- Carries a drone's electronics over its camera bay, and lifts out with them for service.
- Datum: shelf middle; x right, y aft.
- Rests on two wooden cleats, x = 62 to 74 each side, with screw pilots for 2.9 mm screws at x = ±68, y = ±85.
- Side frames: inner faces at x = ±74, as high as the shelf only from y = -113 aft. A cross wall stands at y = 114.
- Comes out upward through the pod's hatch opening, which ends at y = 92; the deck behind that is fixed.
- Power board, 112 x 72, centred at y = -69, on four M3 standoffs at 104 x 64.
- Stuck on: autopilot 95 x 45 at (-20, 3), radio 32 x 56 at (52, -1), charger 24 x 60 at (-50, 68), bus-bar base 40 x 74 at (0, 68).
- About 0.5 kg in all, at 9 g on landing.
- One for each of 60 aircraft a year.

The load is only 45 N over a span of 124 between the cleats, about 3 MPa in a 3 mm sheet. Strength does not settle anything here; a flat, light, insulating board that takes glue and tape does. That is birch plywood, laser-cut in one pass.

I make it 147 x 222 with 4 mm corners. That leaves 0.5 at each side and 3 mm to the cross wall. The rear 19 mm lie under the fixed deck, so it does not lift straight out: once the leads to the rest of the pod are off, it slides 30 forward and then comes up with its units on top.

Four 3.4 holes match the cleats' pilots, and four more the standoffs, whose screws come from below. The other units are stuck down and need no holes, so a changed radio or charger does not change the shelf. There is a window of 76 x 44 under the power board, well inside the standoffs.

The part in build123d (millimetres):

```python
"""Avionics shelf."""

from build123d import *

PLY = 4  # frames, bulkheads and loaded ribs
THIN_PLY = 3  # trays and light ribs
CLEAR = {3: 3.4, 4: 4.5, 5: 5.5, 6: 6.6}  # ISO 273 clearance holes
FRAME_X = 76
SHELF_Y = (-482, -260)
SHELF_SCREWS = (136, 170)
BOARD_Y = -440
BOARD_HOLES = (104, 64)


def corners(width, length):
    return [(x * width / 2, y * length / 2) for x in (-1, 1) for y in (-1, 1)]


FRAME_FACE = FRAME_X - PLY / 2
SHELF_MIDDLE = sum(SHELF_Y) / 2

with BuildPart() as piece:
    with BuildSketch():
        RectangleRounded(2 * FRAME_FACE - 1, SHELF_Y[1] - SHELF_Y[0], 4)
        with Locations(*corners(*SHELF_SCREWS), *[(x, y + BOARD_Y - SHELF_MIDDLE) for x, y in corners(*BOARD_HOLES)]):
            Circle(CLEAR[3] / 2, mode=Mode.SUBTRACT)
        with Locations((0, BOARD_Y - SHELF_MIDDLE)):
            RectangleRounded(76, 44, 12, mode=Mode.SUBTRACT)
    extrude(amount=THIN_PLY)

result = piece.part
```
